Each of the vehicle's four spring dampers is held at both ends between a pair of identical ears. Please design the ear; we use 160 a year.

A damper measures 180 mm between its eye centres and sits between two steel faces 221 mm apart, with the difference shared equally. The eye is 26 mm in diameter. A steel sleeve through it, 20 mm long with a 10.1 mm bore, takes an M10 bolt that must clamp it so that only the eye's rubber twists. From 22 mm past the bolt's axis the damper widens into its spring plate, so stay short of that. The steel faces are at least 40 mm wide.

With the spring fully down the damper pushes with 3.6 kN. Double that for a hit on the stops. The damper swings 2.5° either way against the frame, in road spray. Its lower ears sit on a suspension arm and tilt with it, up to 14° against the damper.

Sharing 221 − 180 mm between two ends puts the bolt 20.5 mm above the face, which leaves 7.5 mm under the eye. A flat ear does the job, laser-cut from 4 mm S235 and welded on its edge.

A hit on the stops gives 7.2 kN, or 3.6 kN per ear. On a 10 mm bolt in 4 mm plate that is 90 MPa of bearing pressure, well below yield. The ear is 28 mm wide, which leaves 8.8 mm beside the 10.3 mm hole and a full seat for the bolt's 16 mm head.

Its top is round about the hole, so it ends 14 mm past the bolt, 8 mm short of where the damper widens. The pair is welded with 20.2 mm between them. The sleeve slips in, and the bolt draws the ears onto it.

The model, in CadQuery:

```python
"""Damper lug."""

import cadquery as cq

LUG_T = 4
LUG_W = 28
LUG_H = 20.5
EYE_BOLT = 10


def lug(width, height, thick, hole):
    """A plate that stands on its edge y = 0, round about its hole."""
    return (
        cq.Workplane("XY")
        .moveTo(-width / 2, 0)
        .lineTo(width / 2, 0)
        .lineTo(width / 2, height)
        .threePointArc((0, height + width / 2), (-width / 2, height))
        .close()
        .moveTo(0, height)
        .circle(hole / 2)
        .extrude(thick)
    )


result = lug(LUG_W, LUG_H, LUG_T, EYE_BOLT + 0.3)
```
